Datum: centre of the part, on the console sheet; z toward the operator.

- Frames a machine's controller on a sloping console and holds its circuit board. 100 a year; no moulds.
- Console: 2 mm sheet with a 180 x 140 mm window; 4.5 mm holes at (±104, ±70) for 4.2 mm tapping screws from behind, 13 mm long.
- Clear acrylic front: 200 x 163 x 2 mm, corner radius 6, on foam tape 8 mm wide and 0.5 mm thick. It must be free to grow by 0.5 mm.
- Board: 170 x 130 mm, front face at z 0, 2.9 mm tapping screws at (±78, ±58) and (10, ±58).
- On the board: display 124 x 44 mm, 8 mm high, at (0, 22); knob shaft at (0, -42) with a 12 mm hub.
- Gloved hands, up to 50 °C.

With no mould to use, the frame is printed in PA12, which is tough and takes tapping screws. One piece can then have a deep pocket behind and a fine recess in front.

It is 230 x 192 mm, so it laps the console window by about 25 mm all round, and 14 mm high with a bevelled, rounded edge. The front recess is 201.2 x 164.2 mm, which gives the acrylic 0.6 mm on every side. A trough 0.5 mm deep takes the tape, so the acrylic lies flush on the web inside it, 1 mm below the rim.

Behind, a 9 mm pocket clears the 8 mm display and leaves a 2 mm web, with a window 2 mm larger than the display and a 14 mm hole for the hub. Six bosses, 24 mm square, grow out of the pocket's walls to carry the board. Pilot holes are 2.3 and 3.3 mm.

The model, in CadQuery:

```python
"""Bezel."""

import cadquery as cq


def corners(a, b):
    return [(i * a, j * b) for j in (-1, 1) for i in (-1, 1)]


T = 2
BEZEL = (230, 192)
BEZEL_H = 14
FACE = (200, 163)
TAPE_W, TAPE_T = 8, 0.5  # elastic tape under its rim lets the fascia grow on the bezel
KNOB_AT = (0, -42)
KNOB_HOLE = 14
BOARD = (170, 130)
DISPLAY = (124, 44)
DISPLAY_AT = (0, 22)
BOARD_SCREWS, BEZEL_SCREWS = corners(78, 58) + [(10, -58), (10, 58)], corners(104, 70)


def slab(size, z0, z1, radius, points=((0, 0),)):
    return (
        cq.Workplane("XY", origin=(0, 0, z0))
        .pushPoints(points)
        .rect(*size)
        .extrude(z1 - z0)
        .edges("|Z")
        .fillet(radius)
    )


def rods(d, z0, z1, points):
    return cq.Workplane("XY", origin=(0, 0, z0)).pushPoints(points).circle(d / 2).extrude(z1 - z0)


ledge = BEZEL_H - T - 1
bezel = slab(BEZEL, 0, BEZEL_H, 24)
bezel = bezel.faces(">Z").edges().chamfer(6)
bezel = bezel.faces(">Z").edges().fillet(4)
bezel = (
    bezel
    .cut(slab((FACE[0] + 1.2, FACE[1] + 1.2), ledge - TAPE_T, BEZEL_H, 6.6))
    .union(slab([size - 2 * TAPE_W - 1 for size in FACE], ledge - TAPE_T, ledge, 2))
    .cut(slab((BOARD[0] + 12, BOARD[1] + 12), 0, ledge - T, 4))
    .cut(slab((DISPLAY[0] + 2, DISPLAY[1] + 2), ledge - T, ledge, 1, [DISPLAY_AT]))
    .cut(rods(KNOB_HOLE, ledge - T, ledge, [KNOB_AT]))
    .union(slab((24, 24), 0, ledge - T, 4, [(x * 1.08, y * 1.1) for x, y in BOARD_SCREWS]))
    .cut(rods(2.3, 0, ledge, BOARD_SCREWS))
    .cut(rods(3.3, 0, 12, BEZEL_SCREWS))
)

result = bezel
```
